- Fixes things to a smooth 12.7 mm pan shaft, a 6061-T6 tube with a 9.5 mm bore, anywhere along it, without marking it. Three identical ones per robot, 450 a year.
- One carries the camera head, one the pan gear, one a cable guard. All three bolt on with M3 screws on a 25.4 mm square round the shaft.
- Two of them also locate the shaft endways against a bearing's inner ring, 17 outside diameter, which stands 0.4 proud of the fixed ring.
- The gear has a 16 mm bore and has to be centred.
- Nearest obstacles: a servo case 25.9 from the shaft's axis, and the pinion that drives the gear, 24.0 from it. The cable guard's hub turns past the case. The gear's hub turns over the pinion, whose top lies 0.5 below the gear's.
- Worst torque 1.8 N m. Outdoors.

A set screw would mark the shaft, so the hub is slit and pinched by one M3 screw. The 2 mm slit runs through the bore and leaves 4 mm of metal as a hinge. The screw sits 34 mm from that hinge and the shaft 14, so 1.5 kN in the screw presses with 3.6 kN. At a friction of 0.15 that holds 3.6 kN × 0.15 × 12.7 mm = 7 N m, against 1.8. In a close-fitting bore the tube bears it: 3.6 kN on two walls of 1.6 × 8 mm is 140 MPa, about half the yield of 6061-T6.

One boss serves all three places. At 15.9 mm it centres the gear's bore and also bears only on the bearing's inner ring. Being 1 mm high, it keeps the disc off the fixed ring.

The body is a 32 mm disc, 8 thick, with four small lobes round the M3 threads. The pinch ears end at 24 mm. With the screw's head they sweep 24.6, which passes the servo by about 1 mm. That reaches 0.6 mm over the pinion's teeth, and clears them by 0.5 mm in height. It is milled from 6061 in three set-ups.

The part in FreeCAD (millimetres):

```python
"""Clamp hub. Its plain face lies on z = 0, the disc and the boss below."""

import math
import FreeCAD as App
import Part
from FreeCAD import Vector

CLEAR = {2: 2.3, 3: 3.4, 4: 4.5, 5: 5.5, 6: 6.6, 8: 8.5}  # clearance holes by screw size
CORNERS = {"front left": (-1, -1), "front right": (1, -1), "rear left": (-1, 1), "rear right": (1, 1)}
BEARING_BORE = 12.7
HUB_D, HUB_T, HUB_BOSS_D, HUB_BOSS, HUB_SLIT, HUB_RELIEF = 32, 8, 15.9, 1, 2, 11
HUB_PITCH, HUB_LOBE_R, HUB_FILLET = 25.4, 4, 1.7  # four lobes, each with its screw
HUB_SCREWS = [(sx * HUB_PITCH / 2, sy * HUB_PITCH / 2) for sx, sy in CORNERS.values()]
PINCH_X, PINCH_SEAT, HUB_EAR = -20.3, -6, 24


def edge(*points):
    """A line through two points, or an arc through three."""
    if len(points) == 2:
        return Part.LineSegment(*points).toShape()
    return Part.Arc(*points).toShape()


def hub_arm(half, tip):
    """One arm along +x: a fillet from the disc, a side, the tip, and back to the disc."""
    reach = HUB_D / 2 + HUB_FILLET
    y = half + HUB_FILLET
    x = math.sqrt(reach ** 2 - y ** 2)
    middle = (math.pi + math.asin(y / reach) + 1.5 * math.pi) / 2
    foot = (x * HUB_D / 2 / reach, y * HUB_D / 2 / reach)
    bend = (x + HUB_FILLET * math.cos(middle), y + HUB_FILLET * math.sin(middle))
    side = (x, half)
    low_foot, low_bend, low_side = [(px, -py) for px, py in (foot, bend, side)]
    return (
        [(low_foot, low_bend, low_side), (low_side, tip[0][0])]
        + tip
        + [(tip[-1][-1], side), (side, bend, foot)]
    )


def hub_outline():
    """A disc with four lobes, and a pair of ears for the pinch screw."""
    d = HUB_PITCH / math.sqrt(2)
    lobe = hub_arm(HUB_LOBE_R, [((d, -HUB_LOBE_R), (d + HUB_LOBE_R, 0), (d, HUB_LOBE_R))])

    h, r = -PINCH_SEAT, 0.5
    k = r * (1 - math.sqrt(0.5))
    ears = hub_arm(h, [
        ((HUB_EAR - r, -h), (HUB_EAR - k, -h + k), (HUB_EAR, -h + r)),
        ((HUB_EAR, -h + r), (HUB_EAR, h - r)),
        ((HUB_EAR, h - r), (HUB_EAR - k, h - k), (HUB_EAR - r, h)),
    ])

    arms = []
    for angle, arm in ((45, lobe), (135, lobe), (180, ears), (225, lobe), (315, lobe)):
        turn = App.Rotation(Vector(0, 0, 1), angle)
        arms.append([[turn.multVec(Vector(x, y, 0)) for x, y in piece] for piece in arm])

    edges = []
    for i, arm in enumerate(arms):
        edges += [edge(*piece) for piece in arm]
        # the rim of the disc, up to the next arm
        start, end = arm[-1][-1], arms[(i + 1) % len(arms)][0][0]
        middle = start + end
        middle.normalize()
        edges.append(edge(start, middle * (HUB_D / 2), end))
    return Part.Face(Part.Wire(edges))


down = Vector(0, 0, -1)
bottom = -HUB_T - HUB_BOSS

hub = hub_outline().extrude(Vector(0, 0, -HUB_T))
hub = hub.fuse(Part.makeCylinder(HUB_BOSS_D / 2, HUB_T + HUB_BOSS, Vector(0, 0, 0), down)).removeSplitter()
hub = hub.cut(Part.makeCylinder(BEARING_BORE / 2, HUB_T + HUB_BOSS + 2, Vector(0, 0, 1), down))
bore_edges = [
    e for e in hub.Edges
    if isinstance(e.Curve, Part.Circle)
    and abs(e.Curve.Radius - BEARING_BORE / 2) < 0.001
    and abs(e.Curve.Center.z - bottom) < 0.001
]
hub = hub.makeChamfer(0.3, bore_edges)

w = HUB_SLIT / 2
slit = Part.Face(Part.Wire([
    edge(Vector(-HUB_EAR - w, -w, 1), Vector(HUB_RELIEF, -w, 1)),
    edge(Vector(HUB_RELIEF, -w, 1), Vector(HUB_RELIEF + w, 0, 1), Vector(HUB_RELIEF, w, 1)),
    edge(Vector(HUB_RELIEF, w, 1), Vector(-HUB_EAR - w, w, 1)),
    edge(Vector(-HUB_EAR - w, w, 1), Vector(-HUB_EAR - w, -w, 1)),
])).extrude(Vector(0, 0, bottom - 2))
hub = hub.cut(slit)
for x, y in HUB_SCREWS:
    hub = hub.cut(Part.makeCylinder(3 / 2, HUB_T + HUB_BOSS + 2, Vector(x, y, 1), down))  # M3

pinch = Vector(PINCH_X, 0, -HUB_T / 2)
hub = hub.cut(Part.makeCylinder(CLEAR[3] / 2, -PINCH_SEAT, pinch, Vector(0, -1, 0)))
hub = hub.cut(Part.makeCylinder(3 / 2, -PINCH_SEAT, pinch, Vector(0, 1, 0)))  # M3 beyond the slit

result = hub
Part.show(result)
```
